This piece ties the two frame wires of an eyelash curler together and carries the pivot of its hand lever. Datum: midway between the wires, at the top of the thumb grip; z up the wires, pivot side at -x. Millimetres.

- Frame wires: 2.3 diameter, touching, axes at x = 0, y = ±1.15, straight from z = 0 to 22.8.
- Pivot: axis along y at x = -13, z = 31. The pin has a 2.3 shank, which needs 0.1 of play, and a tail to be set at the rear, which is 1.6 once it is set and goes in thinner. The shoulder between them, which seats at the rear, is 5.6 behind the pin's head.
- Lever: 4.6 wide overall, 4.5 deep at the pivot. Shut, its arm rises 36° toward the frame; it must stop after dropping 42°.
- A return spring of 0.6 wire is coiled on the pin, 4.6 across, inside the lever. One leg slants down to the groove between the frame wires, on the pivot side, and meets it at about z = 9; the other runs down to the lever's handle. Leave coil and legs free.
- Pivot load: up to 54 N. The lever must never be clamped.
- Wiped with alcohol.
- Quantity: 500,000 a year.

One folded strip can do the clamping, the pivot and the stop. It is S355, 0.8 mm thick, made in a progressive die as an open U, crimped round the wires at assembly, spot welded and nickel-chrome plated.

The band is 8.5 mm high, from z = 13.5 to 22, so it sits wholly on straight wire. Behind the wires the strip turns in by 35° on each side to grip them, and leaves the middle open for the spring.

The two cheeks stand 4.8 mm apart, which gives the lever 0.1 mm a side. They are 5 mm wide at the pivot, leaving 1.3 mm beside the 2.4 mm front hole. The rear hole is 1.6 mm, so the pin's shoulder seats on the cheek and cannot squeeze the lever. Bearing pressure is low: 27 N / (1.6 × 0.8) = 21 MPa.

An ear 3 mm high folds in from each cheek on the frame side. Their tops meet the lever's lower edges at 42°, so the stop needs no extra piece.

The model, in CadQuery:

```python
"""Bracket."""

from math import cos, radians, sin, tan
import cadquery as cq

WIRE_D = 2.3
FLAT_W = 1.96 * WIRE_D
PIVOT = (-13, 0, 31)
ARM_RISE = 36
PIVOT_D = 2.4
OPEN = 42
BRACKET_T, BAND_Z, BAND_H = 0.8, 13.5, 8.5
CHEEK_W, CHEEK_TOP_R, CHEEK_GAP, CRIMP = 5, 2.4, 4.8, 35
BELLY_LEAN, BELLY_R, THROAT_LEAN, THROAT_R = 12, 7.5, 15, 2
EAR_H, EAR_GAP = 3, 0.8  # an ear folds in from each cheek, under the lever
STUB_D = 1.6
LEAN = radians(THROAT_LEAN)
THROAT = cq.Plane(origin=PIVOT, xDir=(cos(LEAN), 0, sin(LEAN)), normal=(-sin(LEAN), 0, cos(LEAN)))
WRAP_R, FOLD_R, CHEEK_Y = (WIRE_D + BRACKET_T) / 2, 1.5 * BRACKET_T, (CHEEK_GAP + BRACKET_T) / 2  # to the middle of the bracket's strip


def cheek_corners():
    """Belly, both top corners and throat of the arm that carries the pivot: x, z, radius."""
    half, top = CHEEK_W / 2, BAND_Z + BAND_H
    left, right = [THROAT.toWorldCoords((side * half, 0, half)) for side in (-1, 1)]
    belly = left.x + (left.z - BAND_Z) * tan(radians(BELLY_LEAN))
    throat = right.x + (right.z - top) * tan(radians(THROAT_LEAN))
    return [(belly, BAND_Z, BELLY_R), (left.x, left.z, CHEEK_TOP_R), (right.x, right.z, CHEEK_TOP_R), (throat, top, THROAT_R)]


def ear_top():
    """How far along the throat the lever's flats land on the ears."""
    dip = radians(OPEN + THROAT_LEAN - ARM_RISE)
    return -FLAT_W / 2 / cos(dip) - (CHEEK_W / 2 + 2 * BRACKET_T) * tan(dip)


def crimped_line():
    """The middle of the strip: round the legs, in behind them, and out again to each cheek.

    It is closed beyond the cheeks, where the side profile trims it away.
    """
    crimp = radians(CRIMP)
    wrap_x, wrap_y = -WRAP_R * sin(crimp), WIRE_D / 2 + WRAP_R * cos(crimp)
    fold_x = wrap_x - 2 * FOLD_R * sin(crimp)
    out_x = fold_x - (CHEEK_Y - wrap_y) / tan(crimp)
    setback = FOLD_R * tan(crimp / 2)
    bend_x, bend_y = out_x + setback * cos(crimp), CHEEK_Y - setback * sin(crimp)
    end_x = PIVOT[0] - CHEEK_W
    return (
        cq.Workplane("XY")
        .moveTo(WRAP_R, 0)
        .lineTo(WRAP_R, WIRE_D / 2)
        .tangentArcPoint((wrap_x, wrap_y), relative=False)
        .tangentArcPoint((fold_x, wrap_y), relative=False)
        .lineTo(bend_x, bend_y)
        .tangentArcPoint((out_x - setback, CHEEK_Y), relative=False)
        .lineTo(end_x, CHEEK_Y)
        .lineTo(end_x, -CHEEK_Y)
        .lineTo(out_x - setback, -CHEEK_Y)
        .tangentArcPoint((bend_x, -bend_y), relative=False)
        .lineTo(fold_x, -wrap_y)
        .tangentArcPoint((wrap_x, -wrap_y), relative=False)
        .tangentArcPoint((WRAP_R, -WIRE_D / 2), relative=False)
        .close()
    )


height = PIVOT[2] + CHEEK_W
outer = crimped_line().offset2D(BRACKET_T / 2).extrude(height)
inner = crimped_line().offset2D(-BRACKET_T / 2).extrude(height)

side = (
    cq.Workplane("XZ", origin=(0, CHEEK_GAP, 0))
    .polyline([(CHEEK_W, BAND_Z), (CHEEK_W, BAND_Z + BAND_H)] + [corner[:2] for corner in cheek_corners()[::-1]])
    .close()
    .extrude(2 * CHEEK_GAP)
)
for x, z, radius in cheek_corners():
    side = side.edges("|Y").edges(cq.selectors.NearestToPointSelector((x, 0, z))).fillet(radius)

ear_x, half_t = CHEEK_W / 2 + FOLD_R, BRACKET_T / 2
ears = (
    cq.Workplane(THROAT)
    .workplane(offset=ear_top())
    .moveTo(0, CHEEK_Y + half_t)
    .lineTo(CHEEK_W / 2, CHEEK_Y + half_t)
    .tangentArcPoint((ear_x + half_t, CHEEK_Y - FOLD_R), relative=False)
    .lineTo(ear_x + half_t, EAR_GAP / 2)
    .lineTo(ear_x - half_t, EAR_GAP / 2)
    .lineTo(ear_x - half_t, CHEEK_Y - FOLD_R)
    .tangentArcPoint((CHEEK_W / 2, CHEEK_Y - half_t), relative=False)
    .lineTo(0, CHEEK_Y - half_t)
    .close()
    .extrude(-EAR_H)
    .mirror("XZ", union=True)
)

bracket = outer.cut(inner).intersect(side).union(ears)
for d, way in ((PIVOT_D, 1), (STUB_D, -1)):
    bracket = bracket.cut(
        cq.Workplane("XZ").moveTo(PIVOT[0], PIVOT[2]).circle(d / 2).extrude(way * CHEEK_GAP)
    )

result = bracket
```
